Under the 4 mm plywood deck of a hanging mock-up, this part passes the pull of the central rod into the wood. The rod's M8 end comes through on the axis, with a 16 mm washer and a nut below; a collar spigot, 11.4 mm across its end, stands on the part from above, and the nut clamps the two with 5 kN. Two M3 screws, 8 mm long, come down through the deck 39 mm either side of the axis. The washers of a gyroscope's screws, 7 mm across, lie under the deck at 29.5 mm along that line and 18 mm to one side of it. The hanging load reaches 100 N, indoors, and one is needed each year.

A nut and washer alone would press 100 N into a ring of wood around the hole, so the load has to be spread. A flat strip does it, laser cut from 5052-H32 sheet.

The width is set by the gyroscope's washers, whose edges come to 14.5 mm from the centre line. At 24 mm wide the plate stays 2.5 mm clear of them. Its length is 92 mm with round ends, which leaves 7 mm beyond each screw.

Thickness is 3.04 mm. In the worst case the wood bears only at the screws: 50 N x 39 mm over a section of 15.6 x 3.04² / 6 = 24 mm³ gives 81 MPa, under half the sheet's yield. The spigot presses on it with about 107 MPa, which it also takes.

The centre hole is 8.4 mm, clear of the M8 end. The two outer holes carry M3 threads, so no loose nuts are needed.

CAD program (FreeCAD, mm):

```python
"""Hub plate. Spreads the rod's pull over the plywood."""

import FreeCAD as App
import Part
from FreeCAD import Vector

CLEAR = {2.5: 2.9, 3: 3.4, 4: 4.5, 8: 8.4}  # clearance holes
HUB_L, HUB_W, HUB_T = 92, 24, 3.04
HUB_SCREWS = [(side * 39, 0) for side in (-1, 1)]
HUB_M = 8

r = HUB_W / 2
x = HUB_L / 2 - r
outline = Part.Wire([
    Part.LineSegment(Vector(-x, -r, 0), Vector(x, -r, 0)).toShape(),
    Part.Arc(Vector(x, -r, 0), Vector(x + r, 0, 0), Vector(x, r, 0)).toShape(),
    Part.LineSegment(Vector(x, r, 0), Vector(-x, r, 0)).toShape(),
    Part.Arc(Vector(-x, r, 0), Vector(-x - r, 0, 0), Vector(-x, -r, 0)).toShape(),
])
plate = Part.Face(outline).extrude(Vector(0, 0, HUB_T))

plate = plate.cut(Part.makeCylinder(CLEAR[HUB_M] / 2, HUB_T))
for sx, sy in HUB_SCREWS:
    plate = plate.cut(Part.makeCylinder(3 / 2, HUB_T, Vector(sx, sy, 0)))

result = plate
Part.show(result)
```
